A tow tractor's tower houses its electrics and carries the steering handle. This part closes its front and top. Datum: x back from the front face, y left of the middle, z up from the floor.

- Stands on the floor plate (z 106) between side walls 418 mm apart. Top at z 1,075; the rear wall's outside is at x 126.
- Top: a 31 mm collar turns at x 73. Its housing hangs on four M5 screws, on the diagonals of a 74 mm circle. Grommet, 12 mm: x 111, y 38.
- Front: beeper, 22.3 mm, z 1,028; M12 switch, z 971; M12 aerial, y 100, z 950; grommet, 40 mm, y 115, z 890; socket, two M5, y -5, z 876 and 904.
- Inside: electrical plate, six M5, y ±153, z 247, 515 and 678; earth, M5, y 100, z 224.
- 300 N down on the handle, 130 mm from the collar's axis.
- Humid, with spray. 60 a year.

Front and top are one sheet with a single fold, so the edge that meets the spray has no seam. It is laser-cut S235, folded to a 5 mm inside radius, welded in and powder-coated. On the inside, a 12 mm spot round the earth's thread is masked from the coating, because the earth lug must lie on bare steel.

The thickness is 5 mm because the plate, socket and earth screws thread straight into it: an M5 thread then has one diameter of engagement, and no loose nuts are needed behind the electrics.

The handle's load makes 300 × 0.13 = 39 N m. The housing screws stand 52 mm apart, so two of them share it at about 0.4 kN each. They are countersunk into the top.

The collar gets a 33 mm hole, 1 mm clear all round. The M12 devices get 12.5 mm holes. The small holes in the top and the threads are drilled after folding. Outline and large openings get a 0.3 mm edge break for the hands that wire the tower.

The model, in CadQuery:

```python
"""Tower front. Here x runs forward, and the front face is at x = 471; y and z are the brief's."""

import cadquery as cq

PLATE = 6
CLEAR = {3: 3.4, 4: 4.5, 5: 5.5, 6: 6.6, 8: 9, 10: 11, 12: 13.5}
EDGE_BREAK = 0.3  # on the outline and the large openings; with edge = 0 below, the piece comes as cut
PANEL_HOLE = 22.3
HALF = 215  # over the side walls
INNER = HALF - PLATE
BELLY = 75
TOWER_REAR, TOWER_FRONT, TOWER_TOP = 345, 471, 1075
TOWER_T = 5
GROMMET_Z, GROMMET_Y, GROMMET_D = 890, 115, 40
DUCT_H = 25
HOOD_SWITCH_Z = 971
RADIO_AT = (100, 950)  # the aerial stands outside the steel, under the plastic hood
BEEPER_Z = 1028
BATTERY_Z = BELLY + DUCT_H + PLATE
PLUG_Y = -40
COLUMN_X = 398
HOUSING_PCD = 74
LEAD_AT = (360, 38)
LEAD_HOLE = 12
COLLAR_D = 31
BOARD_PLATE_SCREWS = [(a, b) for a in (-153, 153) for b in (247, 515, 678)]
BOND_AT = [(-60, 243), (-100, 224)]


def cut_edges(sheet, t):
    """Where the two faces of a sheet piece meet its outline, its cut-outs and its large holes."""
    outline = sheet.faces("<X or <Z or <Y or >Y").edges().filter(lambda e: e.Length() > t + 0.5)
    openings = sheet.edges("%CIRCLE").filter(lambda e: e.Length() > 50)
    return outline.vals() + openings.vals()


edge = EDGE_BREAK

front = (
    cq.Workplane("XZ")
    .moveTo(TOWER_FRONT, BATTERY_Z)
    .lineTo(TOWER_FRONT, TOWER_TOP - 2 * TOWER_T)
    .tangentArcPoint((-2 * TOWER_T, 2 * TOWER_T))
    .lineTo(TOWER_REAR, TOWER_TOP)
    .lineTo(TOWER_REAR, TOWER_TOP - TOWER_T)
    .lineTo(TOWER_FRONT - 2 * TOWER_T, TOWER_TOP - TOWER_T)
    .tangentArcPoint((TOWER_T, -TOWER_T))
    .lineTo(TOWER_FRONT - TOWER_T, BATTERY_Z)
    .close()
    .extrude(INNER, both=True)
)

front = (
    front.copyWorkplane(cq.Workplane("YZ", origin=(TOWER_FRONT, 0, 0)))
    .pushPoints([(0, BEEPER_Z)])
    .hole(PANEL_HOLE, TOWER_T)
    .pushPoints([(GROMMET_Y, GROMMET_Z)])
    .hole(GROMMET_D, TOWER_T)
    .pushPoints([(0, HOOD_SWITCH_Z), RADIO_AT])
    .hole(12.5, TOWER_T)
    .pushPoints([(-a, b) for a, b in BOARD_PLATE_SCREWS + BOND_AT[1:]])
    .hole(5, TOWER_T)
    .pushPoints([(PLUG_Y + 35, GROMMET_Z + b) for b in (-14, 14)])
    .hole(5, TOWER_T)
)

front = (
    front.copyWorkplane(cq.Workplane("XY", origin=(COLUMN_X, 0, TOWER_TOP)))
    .pushPoints([(0, 0)])
    .hole(COLLAR_D + 2, TOWER_T)
    .polarArray(HOUSING_PCD / 2, 45, 360, 4)
    .cskHole(CLEAR[5], 11.2, 90, TOWER_T)
    .pushPoints([(LEAD_AT[0] - COLUMN_X, LEAD_AT[1])])
    .hole(LEAD_HOLE, TOWER_T)
)

if edge:
    front = front.newObject(cut_edges(front, TOWER_T)).chamfer(edge)

result = front
```
